Each of a scrubber's two disc brushes is changed by hand, from below, without tools. The hub that holds it sits on a gearmotor's 20 mm shaft with a 6 × 6 mm key 23.7 mm long, clamped by an M8 screw and a 32 mm washer against a shoulder 28 mm above the brush's back. The brush has a steel ring from 64 to 120 mm in diameter and three 14 mm holes on a 92 mm circle, which take the heads of M8 cap screws. Three magnets, 15 mm in diameter and 12 mm thick, hold the ring between those holes. Water drops through openings in the brush that begin 66 mm from the axis, so the hub must stay inside that radius. Torque is 20 N m, with peaks of 45. It runs wet with detergent, and 400 are needed a year.

Torque and holding force are kept apart: screw heads drive the brush and magnets only hold it up. At 45 N m each of the three heads, 46 mm from the axis, pushes with about 330 N.

I turn the hub from 6061-T6 bar and anodise it against the detergent. Aluminium also keeps the magnets' pull on the brush's steel ring instead of short-circuiting it.

The flange is 120 mm across, the same as the ring, and stays 6 mm inside the water openings. It is 12 mm thick, so the magnets glue in flush in 15.1 mm holes and the M8 threads get their full depth. Threads and magnets alternate every 60°.

A 44 mm boss brings the height to 28 mm for the shaft's shoulder. The broached keyway runs right through. At peak torque the key, which stands 2.5 mm out of the shaft over its 23.7 mm, presses on the aluminium with about 76 MPa, well under its yield.

CAD program (build123d, mm):

```python
"""Brush hub."""

from functools import cache
from build123d import *

LEAD_IN = 0.5
BRUSH_SHAFT_D = 20
BRUSH_KEY = (6, 6, 3.5, 2.8)
BRUSH_PCD = 92
HUB_H = 28
MAGNET_HOLE = 15.1
CUT = Mode.SUBTRACT


def ring(count, diameter, z=0.0, start=0.0):
    """Places on a bolt circle."""
    return [Rot(0, 0, start + 360 * k / count) * Pos(diameter / 2, 0, z) for k in range(count)]


def outline(corners, plane=Plane.XY, inset=0.0):
    """A polygon of (u, v) or (u, v, corner radius), on a plane."""
    with BuildSketch() as flat:
        Polygon(*[c[:2] for c in corners], align=None)
        for c in corners:
            if len(c) > 2 and c[2]:
                fillet(flat.vertices().sort_by_distance((*c[:2], 0))[0], c[2])
        if inset:
            offset(amount=-inset, kind=Kind.INTERSECTION)
    face = flat.face()
    return plane * (face if face.normal_at().Z > 0 else -face)


def bores(places, d, depth, above=0.0):
    """The solids that drilling takes away, down from each place."""
    return [Solid.make_cylinder(d / 2, depth + above, Plane(at).offset(-depth)) for at in places]


def turned(profile):
    """The section of a round piece, from (radius, z) corners."""
    return outline(profile, Plane.XZ)


def lead_in(at, bore):
    """The chamfer at the mouth of a bore."""
    return Solid.make_cone(bore / 2, bore / 2 + LEAD_IN, LEAD_IN, Plane(at).offset(-LEAD_IN))


def keyed_bore(bore, key):
    with BuildSketch() as hole:
        Circle(bore / 2)
        Rectangle(bore / 2 + key[3], key[0], align=(Align.MIN, Align.CENTER))
    return hole.sketch


def hub_profile():
    return [(BRUSH_PCD / 2 + 14, 0), (BRUSH_PCD / 2 + 14, 12), (22, 12), (22, HUB_H - 1), (21, HUB_H)]


@cache
def make_brush_hub():
    with BuildPart() as hub:
        revolve(turned([(0, 0), *hub_profile(), (0, HUB_H)]), Axis.Z)
        extrude(keyed_bore(BRUSH_SHAFT_D, BRUSH_KEY), HUB_H, mode=CUT)
        add(lead_in(Pos(0, 0, HUB_H), BRUSH_SHAFT_D), mode=CUT)
        add(bores(ring(3, BRUSH_PCD, 12, 60), 8, 12) + bores(ring(3, BRUSH_PCD, 12), MAGNET_HOLE, 12), mode=CUT)
    return hub.part


result = make_brush_hub()
```
